Joins a long overhanging arm to its linear guides. 40 a year.
- Datum: the middle of four guide blocks; x across, y back, z up from the blocks' tops.
- Blocks at x ±85, y ±84; each is 63 wide and 77 long, with M6 threads on 53 (x) by 40 (y).
- The arm, a 100 mm square steel tube with 10 mm corners, is welded on top along x = 0.
- A drive block lies flat on the top at the right front. Its M8 screws come down at (85, -78) and (85, -53), its 8 mm dowels at (112, -79) and (71, -52). It pushes along y with up to 4,000 N, at x = 168.
- The arm's overhang presses each front block with 0.75 kN and lifts each rear one with 0.55 kN.
- On the right, a motor plate starts at x = 125.

The tube welds to this plate, so it is S235, laser cut to 244 x 260 mm. That covers all four blocks and stays 3 mm clear of the motor plate.

Welding warps a plate, and a warped foot would strain the guides. So the underside is ground after welding, and the M8 threads and dowel holes are made then too. The finished thickness is 11.5 mm. Between tube and block the plate bends with 750 N x 35 mm; over 77 mm of width that is 15 MPa.

The sixteen M6 heads sink 6.5 mm, because the drive block lies over some of them. The inner counterbores end 3 mm from the tube, so the weld tucks in under its rounded corners.

The thrust acts 76 mm outside the dowels' middle. Thrust and twist together load a dowel with up to 8 kN, or about 111 MPa on 9 mm of hole, under half the steel's yield. Two 9 mm holes serve as tooling holes.

The part in FreeCAD (millimetres):

```python
"""Arm foot. Its underside is ground flat after welding."""

import FreeCAD as App
import Part
from FreeCAD import Vector

BOTH = (-1, 1)


def grid(dx, dy, x=0, y=0):
    return [(x + i * dx / 2, y + j * dy / 2) for i in BOTH for j in BOTH]


CLEAR = {3: 3.4, 4: 4.5, 5: 5.5, 6: 6.6, 8: 9, 10: 11}  # ISO 273, medium
COUNTERBORE = {3: 6.5, 4: 8, 5: 10, 6: 11, 8: 15}
DOWEL_TIGHT = 0.03
GUIDE = {12: (8, 25, 3, 27, 45, 13, (20, 20), 3), 20: (17.5, 60, 5, 63, 77, 30, (53, 40), 6)}  # MGN12H, HGW20C: rail height, pitch, screw; block width, length, top, holes, thread
TRAVEL_RAIL_X = 85
TRAVEL_BLOCK_Y = (968, 1136)
TRAVEL_NUT_Y = 964
NUT_BLOCK_SCREWS = [(TRAVEL_RAIL_X, TRAVEL_NUT_Y + y) for y in (10, 35)]
NUT_BLOCK_DOWELS = ((112, TRAVEL_NUT_Y + 9), (71, TRAVEL_NUT_Y + 36))  # they carry the thrust and its moment
ARM_FOOT_T = 11.5
ARM_FOOT = (244, 260)
FOOT_TOOLING = ((-TRAVEL_RAIL_X, 0), (TRAVEL_RAIL_X, 0))


def shifted(points, x=0, y=0):
    return [(u + x, v + y) for u, v in points]


def holes(shape, points, z, d, depth):
    return shape.cut([Part.makeCylinder(d / 2, depth, Vector(x, y, z - depth)) for x, y in points])


def counterbores(shape, points, z, d, depth):
    shape = holes(shape, points, z, CLEAR[d], depth)
    return holes(shape, points, z, COUNTERBORE[d], d + 0.5)


def foot_screws():
    return [p for s in BOTH for y in TRAVEL_BLOCK_Y for p in grid(*GUIDE[20][6], s * TRAVEL_RAIL_X, y)]


middle, t = sum(TRAVEL_BLOCK_Y) / 2, ARM_FOOT_T
width, length = ARM_FOOT
foot = Part.makeBox(width, length, t, Vector(-width / 2, -length / 2, 0))
foot = foot.makeFillet(6, [e for e in foot.Edges if e.BoundBox.ZLength > t / 2])
foot = counterbores(foot, shifted(foot_screws(), 0, -middle), t, 6, t)
foot = holes(foot, shifted(NUT_BLOCK_SCREWS, 0, -middle), t, 8, t)
foot = holes(foot, shifted(NUT_BLOCK_DOWELS, 0, -middle), t, 8 - DOWEL_TIGHT, t)
foot = holes(foot, FOOT_TOOLING, t, CLEAR[8], t)

result = foot
Part.show(result)
```
